This plate is the roof of a suction cup on a climbing robot's foot. Heights are from the wall, radii from the cup's axis.

- Below, a soft lip meets it at height 7.8, from radius 61 to 73, and seals on the wall at radius 82. The lip's bead, 2.2 mm wide from radius 63.2 and 2.6 high, has a 0.6 mm barb on its outside, 1 mm up, and must snap in.
- A turbine housing fills the middle: radius 24, stepping to 29 above height 11, with a flange at 14. Three 2.2 mm screws from below, on a 66 mm circle, hold it together with a flat sensor board.
- That board's socket, within 7 x 18 mm, stands up at radius 44.
- A cage that leads to the leg sits at height 14, from radius 53 to 66.5, with six M3 screws on a 119 mm circle.
- A speed controller, 10 x 18 x 4 mm, lies on top at radius 44.
- Suction is 5 kPa; the leg pulls with up to 50 N. It must not leak. 12 a year.

Leaks matter more than strength: at 5 kPa the cup lets go at about 100 N, or 17 N for each cage screw. So the plate is ABS, printed on its underside with thick skins above and below that hold the vacuum.

It is 146 mm across and 6.2 mm thick where things are fastened. Between the turbine and the cage it drops to a well with a 2.2 mm floor. That saves weight and gives the speed controller a low seat. Six curved pockets between the cage's screws save more.

The lip's groove follows the bead with 0.1 mm of gap, and has a ledge 1 mm up behind which the barb catches. The brass inserts for the cage end 1.6 mm inside that groove, so the two do not break into each other.

A low ridge at radius 52.85 centres the cage. In the middle, a stepped bore takes the turbine's spigot with 0.15 mm of play, and the joint is closed with sealant. A slot lets the sensor board's socket through. Board and lip are bedded in sealant too, and the board closes the slot from below.

The model, in CadQuery:

```python
"""Cup plate."""

import math

import cadquery as cq

CLEAR = {2: 2.4, 2.2: 2.5, 2.5: 2.9, 3: 3.4, 4: 4.5, 8: 9}
INSERT_D = 4
INSERT_HOLE = 5
PRINT_FIT = 0.15
LEAD_IN = 0.5
LIP_H = 7.8
BEAD_IN, BEAD_W, BEAD_H, BEAD_NECK, BEAD_BARB, BEAD_GAP = 63.2, 2.2, 2.6, 1, 0.6, 0.1  # the lip's bead, whose barb snaps behind a ledge in the plate's groove
PLATE_R, PLATE_STEP_R, PLATE_STEP_Z, PLATE_TOP = 73, 67, 11, 14
PLATE_WELL = 10
RIM_POCKET_R = 57.5
RIM_POCKET_W = 6.5
RIM_POCKET_ARC = 40
SPIGOT_R = 24
SPIGOT_STEP_R = 29
RIBS = 6
CAGE_IN = 53
CAGE_PCD = 119
TURBINE_PCD = 66
PLATE_ARC_R = 26.5
PLATE_ARC = (60, 2, 0.8)
RING_IN = 37.5
RING_OUT = 51
RING_PLUG_ANGLE = 120
RING_PLUG = (7, 18)
RING_R = (RING_IN + RING_OUT) / 2


def level(z):
    return cq.Workplane("XY", origin=(0, 0, z))


def revolved(*points):
    """A round piece from its half section, as (radius, z)."""
    return cq.Workplane("XZ").polyline(points).close().revolve(360, (0, 0, 0), (0, 1, 0))


def arc_slots(z, r, arc, width, count, start=0):
    """Curved slots with round ends, evenly spaced about the axis."""

    def at(radius, angle, along=0):
        c, s = math.cos(math.radians(angle)), math.sin(math.radians(angle))
        return radius * c - along * s, radius * s + along * c

    slots = level(z)
    half = width / 2
    for k in range(count):
        middle = start + 360 * k / count
        a, b = middle - arc / 2, middle + arc / 2
        slots = (
            slots.moveTo(*at(r + half, a))
            .threePointArc(at(r + half, middle), at(r + half, b))
            .threePointArc(at(r, b, half), at(r - half, b))
            .threePointArc(at(r - half, middle), at(r - half, a))
            .threePointArc(at(r, a, -half), at(r + half, a))
            .close()
        )
    return slots


def bead(gap=0):
    """The lip's bead from its outer root to its inner, or the groove that leaves a gap round it."""
    inner, neck, barb = BEAD_IN - gap, BEAD_IN + BEAD_W + gap, BEAD_IN + BEAD_W + BEAD_BARB + gap
    ledge, top, ramp = LIP_H + BEAD_NECK, LIP_H + BEAD_H + gap, 2 * BEAD_BARB
    return [(neck, LIP_H), (neck, ledge), (barb, ledge), (barb, top - ramp), (barb - ramp, top), (inner + LEAD_IN, top), (inner, top - LEAD_IN), (inner, LIP_H)]


bore, step, ridge = SPIGOT_R + PRINT_FIT, SPIGOT_STEP_R + 0.3, CAGE_IN - PRINT_FIT
(outer, _), *groove, (inner, _) = bead(BEAD_GAP)

plate = revolved(
    (bore, LIP_H), (PLATE_R, LIP_H), (PLATE_R - 1, PLATE_STEP_Z), (PLATE_STEP_R, PLATE_STEP_Z), (PLATE_STEP_R, PLATE_TOP),
    (ridge, PLATE_TOP), (ridge, PLATE_TOP + 1), (ridge - LEAD_IN, PLATE_TOP + 1.5), (ridge - 2, PLATE_TOP + 1.5), (ridge - 2, PLATE_WELL),
    (RING_IN, PLATE_WELL), (RING_IN, PLATE_TOP), (step, PLATE_TOP), (step, PLATE_STEP_Z - 0.3), (bore, PLATE_STEP_Z - 0.3),
)
plate = plate.cut(revolved((outer + 0.3, LIP_H), (outer, LIP_H + 0.3), *groove, (inner, LIP_H + LEAD_IN), (inner - LEAD_IN, LIP_H)))

# three arcs round the turbine's spigot, blind so that they hold the vacuum
plate = plate.cut(arc_slots(LIP_H, PLATE_ARC_R, PLATE_ARC[0], PLATE_ARC[1], 3).extrude(PLATE_ARC[2]))

# six curved slots between the screws, where cage and plate meet
plate = plate.cut(arc_slots(PLATE_TOP, RIM_POCKET_R, RIM_POCKET_ARC, RIM_POCKET_W, RIBS, 180 / RIBS).extrude(PLATE_WELL - PLATE_TOP))

plate = plate.cut(level(PLATE_TOP).polarArray(CAGE_PCD / 2, 0, 360, RIBS).circle(INSERT_D / 2).extrude(-INSERT_HOLE))
plate = plate.cut(level(LIP_H).polarArray(TURBINE_PCD / 2, 60, 360, 3).circle(CLEAR[2.2] / 2).extrude(PLATE_TOP - LIP_H))

# the sensor ring's socket stands up through here
plate = plate.cut(
    level(LIP_H)
    .transformed(rotate=(0, 0, RING_PLUG_ANGLE))
    .center(RING_R, 0)
    .rect(*RING_PLUG)
    .extrude(PLATE_TOP - LIP_H)
    .edges("|Z")
    .fillet(1)
)

result = plate
```
